- Turns with the pan axis and carries a tilting camera ball with its drive, under a dome.
- Datum: the point where pan (z) and tilt (x) cross.
- Pan spindle: face at z = -66, pilot 12 × 3 mm, three M2.5 threads on 10.5 mm radius. The leads of camera, motor and level sensor rise through its 7 mm bore.
- Ball: 28 mm radius, 35 wide, on 6 × 13 × 5 bearings. It looks along -y when level and tilts 20° down to 90° up; a 3 mm pin at 10.5 mm radius on its -x side, straight below the axis when level, marks the angle.
- Gears outside the +x bearing: wheel on the axis, idler 25.05 below, pinion 40.1 below. Motor 12 × 10 mm, 32 long.
- Level sensor, 4 mm, 18 below the axis at -x; home magnet, 3 × 2, under y = -21.
- Cover: inner radius 32.5, screwed at y = ±37, z = -57.
- Four M3 screws on 29 mm radius below must stay reachable.
- Torque 0.4 N m at peak. Dry gas. 100 a year.

Two cheeks, a floor, a motor seat and many small holes in one light piece suit sintered PA12. The seats of bearings, idler and motor come out small and are bored and drilled to size.

The cheeks are 6 mm thick with inner faces at x = ±18, half a millimetre clear of the ball. Each bearing sits in its outer face against a shoulder. The motor enters through a window in the -x cheek and screws to a 1.6 mm wall in the other, so its pinion meets the idler outside.

An arc slot 3.6 mm wide in the -x cheek takes the pin and stops the tilt at both ends. At 0.4 N m the pin presses with 0.4 / 0.0105 = 38 N.

The floor is 3 mm thick with a radius of 32.2, just inside the cover, with two ears at y = ±37. Four notches in its edge let a key reach the M3 screws. A 28 mm boss below it stands on the spindle.

CAD program (build123d, mm):

```python
"""Camera yoke."""

import math
from build123d import *

CLEAR = {1.6: 1.8, 2: 2.4, 2.5: 2.9, 3: 3.4, 4: 4.5, 5: 5.5}  # ISO 273, medium
CAP_HEAD = {1.6: 3, 2: 3.8, 2.5: 4.5, 3: 5.5, 4: 7, 5: 8.5}  # ISO 4762
GLUE_PLAY = 0.03
HULL_Z = 163
FLOOR = 2.5
POD_SCREW_R = 29
BASE_T = 2
HOME_R = 21
PAN_BEARING_D = 12
SPINDLE_COLLAR = 1.5
SPINDLE_WHEEL = 4
SPINDLE_SCREW_R = 10.5
MODULE = 0.5
PINION_TEETH = 20
IDLER_TEETH = 40
WHEEL_TEETH = 60
PINION_OUT = 3.6
GEAR_MOTOR_MICRO_W = 12  # width
GEAR_MOTOR_MICRO_H = 10  # thickness over the flats
GEAR_MOTOR_MICRO_BOSS = 4  # boss round the shaft, diameter
GEAR_MOTOR_MICRO_APART = 9  # the two M1.6 threads, centre to centre
N20_W = GEAR_MOTOR_MICRO_W
N20_H = GEAR_MOTOR_MICRO_H
N20_BOSS_D = GEAR_MOTOR_MICRO_BOSS
N20_SCREW = GEAR_MOTOR_MICRO_APART / 2
N20_WALL = 1.6
CENTRE_PLAY, N20_SEAT_D = 0.05, N20_BOSS_D + 0.1
IDLER_DROP = MODULE * (WHEEL_TEETH + IDLER_TEETH) / 2 + CENTRE_PLAY
TILT_MOTOR_DROP = IDLER_DROP + MODULE * (IDLER_TEETH + PINION_TEETH) / 2 + CENTRE_PLAY
TILT_Z = 239
TILT_DOWN = 20
TILT_UP = 90
YOKE_DROP, YOKE_T, YOKE_R, YOKE_BOSS_D, YOKE_EAR_R, YOKE_EAR_D = 60, 3, 32.2, 28, 37, 6
CHEEK_X = 18
CHEEK_T = 6
CHEEK_R = 15
STOP_R = 10.5
STOP_SLOT = 3.6
TILT_BEARING_OD = 13
TILT_BEARING_W = 5
GEAR_GAP = 0.5
MAGNET_D, MAGNET_L, LEVEL_D, LEVEL_DROP = 3, 2, 4, 18  # the home magnet, and the Hall switch that finds the camera's level
PRINT_PLAY = 0.2
CHEEK_OUT = CHEEK_X + CHEEK_T
TILT_MOTOR_X = CHEEK_OUT + GEAR_GAP - PINION_OUT
SPINDLE_Z = HULL_Z + FLOOR + BASE_T
SPINDLE_TOP = SPINDLE_Z + SPINDLE_COLLAR + SPINDLE_WHEEL
UP = (Align.CENTER, Align.CENTER, Align.MIN)
DOWN = (Align.CENTER, Align.CENTER, Align.MAX)
SIDES = (-1, 1)  # the -x side, the +x side


def polar(radius, angle):
    return radius * math.cos(math.radians(angle)), radius * math.sin(math.radians(angle))


def ring_of(radius, count, start=0):
    return [polar(radius, start + 360 * k / count) for k in range(count)]


def facing(origin, z_dir, x_dir=None):
    """A place whose z looks along z_dir."""
    return Plane(origin=origin, x_dir=x_dir, z_dir=z_dir).location


def bore(d, depth):
    Cylinder(d / 2, depth, align=DOWN, mode=Mode.SUBTRACT)


POD_SCREWS = ring_of(POD_SCREW_R, 4, 45)
YOKE_SCREWS = ring_of(SPINDLE_SCREW_R, 3, 90)


def cheek(side, x=CHEEK_OUT, drop=0):
    """A place on the yoke's side that looks outward; its x points down."""
    return facing((side * x, 0, -drop), (side, 0, 0), (0, 0, -1))


YOKE_FOOT = TILT_Z - SPINDLE_TOP
YOKE_GRIP = 4
SHROUD_SCREWS = [(0, way * YOKE_EAR_R) for way in (-1, 1)]
YOKE_EAR_T = 5

deck = YOKE_T - YOKE_DROP
with BuildPart() as yoke:
    with BuildSketch(Plane.XY.offset(-YOKE_DROP)):
        Circle(YOKE_R)
        SlotCenterToCenter(2 * YOKE_EAR_R, YOKE_EAR_D, rotation=90)
        with Locations(*[Pos(x, y) * Rot(0, 0, math.degrees(math.atan2(y, x))) * Pos(2, 0) for x, y in POD_SCREWS]):  # ways for the M3 screws below
            SlotCenterToCenter(4, CAP_HEAD[3] + 1, mode=Mode.SUBTRACT)
    extrude(amount=YOKE_T)
    with Locations((0, 0, -YOKE_FOOT)):
        Cylinder(YOKE_BOSS_D / 2, YOKE_FOOT - YOKE_DROP, align=UP)
        Cylinder((PAN_BEARING_D + PRINT_PLAY) / 2, YOKE_FOOT + deck, align=UP, mode=Mode.SUBTRACT)
        with Locations((0, 0, YOKE_GRIP)), Locations(*YOKE_SCREWS):
            bore(CLEAR[2.5], YOKE_GRIP)
            Cylinder(CAP_HEAD[2.5] / 2 + 0.3, YOKE_FOOT, align=UP, mode=Mode.SUBTRACT)
    for side in SIDES:
        with BuildSketch(Plane(cheek(side))):
            Circle(CHEEK_R)
            Rectangle(-deck, 2 * CHEEK_R, align=(Align.MIN, Align.CENTER))
        extrude(amount=-CHEEK_T)
        with Locations(cheek(side)):
            bore(TILT_BEARING_OD + GLUE_PLAY, TILT_BEARING_W)
            bore(TILT_BEARING_OD - 2, CHEEK_T)
    with Locations(cheek(1, drop=IDLER_DROP)):
        bore(4, CHEEK_T)
    with Locations(cheek(-1, drop=LEVEL_DROP)):
        bore(LEVEL_D + PRINT_PLAY, CHEEK_T)
    with Locations(cheek(1, TILT_MOTOR_X, TILT_MOTOR_DROP)):  # the motor's seat, and its way in through the other cheek
        Box(N20_H + 2 * PRINT_PLAY, N20_W + 2 * PRINT_PLAY, 2 * CHEEK_OUT, align=DOWN, mode=Mode.SUBTRACT)
        with Locations((0, 0, N20_WALL)):
            Cylinder(N20_SCREW + 2, CHEEK_T, align=UP, mode=Mode.SUBTRACT)
            bore(N20_SEAT_D, N20_WALL)
            with GridLocations(0, 2 * N20_SCREW, 1, 2):
                bore(CLEAR[1.6], N20_WALL)
    with BuildSketch(Plane(cheek(-1))):  # the tilt's two stops
        with BuildLine(mode=Mode.PRIVATE) as path:
            CenterArc((0, 0), STOP_R, -TILT_DOWN, TILT_DOWN + TILT_UP)
        SlotArc(path.wire(), STOP_SLOT)
    extrude(amount=-CHEEK_T, mode=Mode.SUBTRACT)
    with Locations((0, 0, deck)), Locations(*SHROUD_SCREWS):
        Cylinder(YOKE_EAR_D / 2, YOKE_EAR_T, align=DOWN)
        bore(1.7, YOKE_EAR_T)
    with Locations(facing((0, -HOME_R, -YOKE_DROP), (0, 0, -1))):
        bore(MAGNET_D + PRINT_PLAY, MAGNET_L)

result = yoke.part
```
